- Top member of the three cross frames (front, partition, rear) of a machine enclosure; 36 a year. One piece should suit all three places.
- Positions are from the rail's middle, seen from outside.
- It fits between side frames 3020 mm apart.
- Two 60 mm square posts carry it from below, at ±920.
- Header panels lie on the outer half of its top. Their 6.6 mm holes are 15 mm outside its centre line: at the front ±695, ±1145 and ±1460; at the rear -1460, -509, -187 and +1460.
- Roof sheets rest on the rest of the top.
- At the front, two trim strips, tapped M5 at ±920 and at the rail's mid-height, lie against its outer face. No screw may show.
- Worst load, at the rear: 0.55 m of leaded roof at 77 kg/m², lead-lined header panels at 41 kg per metre and a lead strip at 8 kg per metre, so about 91 kg per metre.

One rail is to serve three frames, so it carries the holes of all of them. It is a 3020 mm length of 60 x 60 x 4 mm S235 tube, sawn, drilled and tapped, which welds readily to the posts.

- **Strength:** with its own 7 kg/m it carries about 0.96 N/mm. Over the 1840 mm between posts that is 0.96 x 1840²/8 = 406 N m, or about 27 MPa, and about 1.5 mm of sag if simply supported.
- **Header screws:** eight M6 threads in the top wall, 15 mm outside the centre line. Front and rear share the holes at ±1460. The 4 mm wall gives four turns of thread, so no rivet nuts are needed.
- **Trim screws:** at ±920 the outer wall has 5.5 mm holes and the inner wall 12 mm ones. The screw's head passes the inner wall and bears on the outer, so the strip shows no screw.

The model, in OpenSCAD:

```openscad
// Cross top rail.

$fn = 96;

eps = 0.1;

CLEAR_5 = 5.5;  // clearance hole of an M5 screw
KEY_ACCESS = 12;
HALF = 1620;
SKIN = 2.5;
DEPTH = 50;
TUBE = 60;  // wall frames
TUBE_WALL = 4;
FRAME_IN = DEPTH + TUBE;
INSIDE = HALF - FRAME_IN;
HEADER_SCREW = 160;  // from a header panel's end to its screw
TOP_SCREW = 15;
TAPPED = 6;
STRIP_X = 920;
STRIP_W = 130;
CORNER_SEAM = 1275;  // where the side wall's corner header ends
CENTRE_HALF = STRIP_X - STRIP_W / 2;
WING_IN = STRIP_X + STRIP_W / 2;
REAR_SEAM = HALF - ((CORNER_SEAM - 1) - (SKIN + 0.5));

// The front and rear headers share the rail; the rear wall runs the other way.
HEADER_SCREWS = [
    for (side = [-1, 1])
        each [side * (HALF - HEADER_SCREW),
              side * (WING_IN + HEADER_SCREW),
              side * (CENTRE_HALF - HEADER_SCREW)],
    -(REAR_SEAM + HEADER_SCREW),
    -(REAR_SEAM - 2 - HEADER_SCREW)
];

module rounded_square(size, radius) {
    offset(r = radius)
        square(size - 2 * radius, center = true);
}

module box_tube(size, wall, length) {
    rotate([90, 0, 90])
        linear_extrude(length, center = true)
            difference() {
                rounded_square(size, 2 * wall);
                rounded_square(size - 2 * wall, wall);
            }
}

// For a screw whose head passes a frame tube's inner wall and bears on its outer one.
module outer_wall_hole(diameter) {
    rotate([-90, 0, 0]) {
        translate([0, 0, -TUBE / 2 - eps])
            cylinder(d = diameter, h = TUBE / 2 + 2 * eps);
        cylinder(d = KEY_ACCESS, h = TUBE / 2 + eps);
    }
}

difference() {
    box_tube(TUBE, TUBE_WALL, 2 * INSIDE);

    for (x = [-STRIP_X, STRIP_X])
        translate([x, 0, 0])
            outer_wall_hole(CLEAR_5);

    for (x = HEADER_SCREWS)
        translate([x, -TOP_SCREW, 0])
            cylinder(d = TAPPED, h = TUBE / 2 + eps);
}
```
